A touchscreen hangs under the truck's roof on an upright steel tube, 25 mm in diameter with a 2.5 mm wall. Design the piece that joins the tube's top to the roof.

The roof is 6 mm steel plate. From below it offers three M5 threads, evenly spaced on a 50 mm circle about the tube's axis. The screen with its case weighs about 8 kg, and its middle hangs 0.39 m below the roof. People lean on it when they press its buttons: allow 100 N sideways at the middle of the screen. The cable leaves the tube lower down and does not pass here.

The screen must come off with ordinary keys. Quantity: 120 a year, for dry indoor use.

The push of 100 N at 0.39 m bends the joint with 39 N m. Shared by three screws on a 50 mm circle, that is at most 39 / (1.5 x 0.025) = 1,040 N in one screw, which is little for an M5.

A round disc of S235 is enough, cut from plate, welded to the tube and painted. It is 5 mm thick. Between a screw and the tube's wall lie 12.5 mm, so the disc sees 13 N m over some 26 mm of width, or 120 MPa.

The diameter is 70, which leaves 10 mm of metal outside the screws' centres. On the inside, the 8.5 mm head of a socket screw stays about 8 mm clear of the tube, so the weld and a hex key both have room.

Three 5.5 mm holes match the roof's threads. An M5 x 10 screw passes the disc and has 5 mm of thread in the roof.

The model, in OpenSCAD:

```openscad
// Stem flange.

$fn = 96;

free_5 = 5.5;
stem_flange = [70, 5];
stem_screws = 50;
eps = 0.01;

// Round holes on a bolt circle
module holes(d, r, count, h) {
    for (k = [0 : count - 1])
        rotate([0, 0, 360 * k / count])
            translate([r, 0, -eps])
                cylinder(d = d, h = h + 2 * eps);
}

difference() {
    cylinder(d = stem_flange[0], h = stem_flange[1]);
    holes(free_5, stem_screws / 2, 3, stem_flange[1]);
}
```
